Joins a small motor to the open end of a steel gear can, and keeps the two concentric so that the first gears mesh properly. Taking the motor's front face as datum, the motor has a centring boss of 6.96 mm, 1 mm high, and three M2 threads, 3.5 mm deep, at 6 mm radius. The can ends level with that face and has a seat of 24.6 mm bore, 1.8 mm deep. Planet gears sweep past 2 mm from the datum and cover the area of the screws. Motor torque reaches 15 mN m, in grease. 800 a year are required.

Everything must fit in the 2 mm between motor and planets. The plate is 1.8 mm thick, which leaves 0.2 mm for the gears.

Raised screw heads would hit the planets, so the three 2.2 mm holes are countersunk on the gear side. The sinks are 4.6 mm wide at the face, and let M2 heads in by 0.1 mm. A parallel 0.6 mm remains under each cone. A 4 mm screw then holds in 2.3 mm of the motor's thread.

The 7 mm bore fits the motor's boss, and the 24.65 mm outside is a press fit in the can. Both are turned from 6061-T6 bar in one holding, which makes motor and gears concentric without adjustment. The press fit alone resists 15 mN m, so there is no key. The screw holes are drilled in a jig.

The model, in build123d:

```python
"""Motor plate. Its gear side lies on z = 0, and the motor's front face on z = 1.8."""

import math
from build123d import *

LEAD, FINE_LEAD = 0.3, 0.2  # lead-in chamfers
M2_CLEAR = 2.2
M2_SINK = 4.4
SUNK_DROP = 0.1
PLATE_PRESS = 0.05
MOTOR_PILOT = 7
MOTOR_SCREW_R = 6
CAN_SEAT = 24.6
MOTOR_PLATE_T = 1.8


def contour(outside, bore=(), start=0.0, edge=LEAD):
    """The corners (r, z) of a turned piece's half section, with its outer edges chamfered."""

    def side(steps):
        z, points = start, []
        for d, length in steps:
            points += [(d / 2, z), (d / 2, z + length)]
            z += length
        return points

    corners, points = side(outside) + side(bore or [(0, sum(length for _, length in outside))])[::-1], []
    for before, here, after in zip(corners[-1:] + corners, corners, corners[1:] + corners[:1]):
        convex = (here[0] - before[0]) * (after[1] - here[1]) > (here[1] - before[1]) * (after[0] - here[0])
        room = min(math.dist(before, here), math.dist(here, after))
        size = edge if room > 2.5 * edge else 0.1 if room > 0.4 else 0
        if convex and here[0] and size:
            points += [tuple(h + (p - h) * size / math.dist(other, here) for h, p in zip(here, other)) for other in (before, after)]
        else:
            points.append(here)
    return points


def half_section(points):
    with BuildSketch(Plane.XZ) as sketch:
        Polygon(*points, align=None)
    return sketch.sketch


def turned(sizes):
    return half_section(contour(**sizes))


def bore(d, low, high, below=LEAD, above=LEAD):
    """A hole from low to high with a lead-in at its mouths."""
    wall = [*([(d / 2 + below, low)] if below else []), (d / 2, low + below), (d / 2, high - above), *([(d / 2 + above, high)] if above else [])]
    with BuildPart() as hole:
        revolve(half_section([(0, low), *wall, (0, high)]), Axis.Z)
    return hole.part


MOTOR_PLATE = dict(outside=[(CAN_SEAT + PLATE_PRESS, MOTOR_PLATE_T)], bore=[(MOTOR_PILOT, MOTOR_PLATE_T)], edge=FINE_LEAD)

with BuildPart() as plate:
    revolve(turned(MOTOR_PLATE), Axis.Z)
    with PolarLocations(MOTOR_SCREW_R, 3):
        add(bore(M2_CLEAR, 0, MOTOR_PLATE_T, (M2_SINK - M2_CLEAR) / 2 + SUNK_DROP, 0), mode=Mode.SUBTRACT)

result = plate.part
```
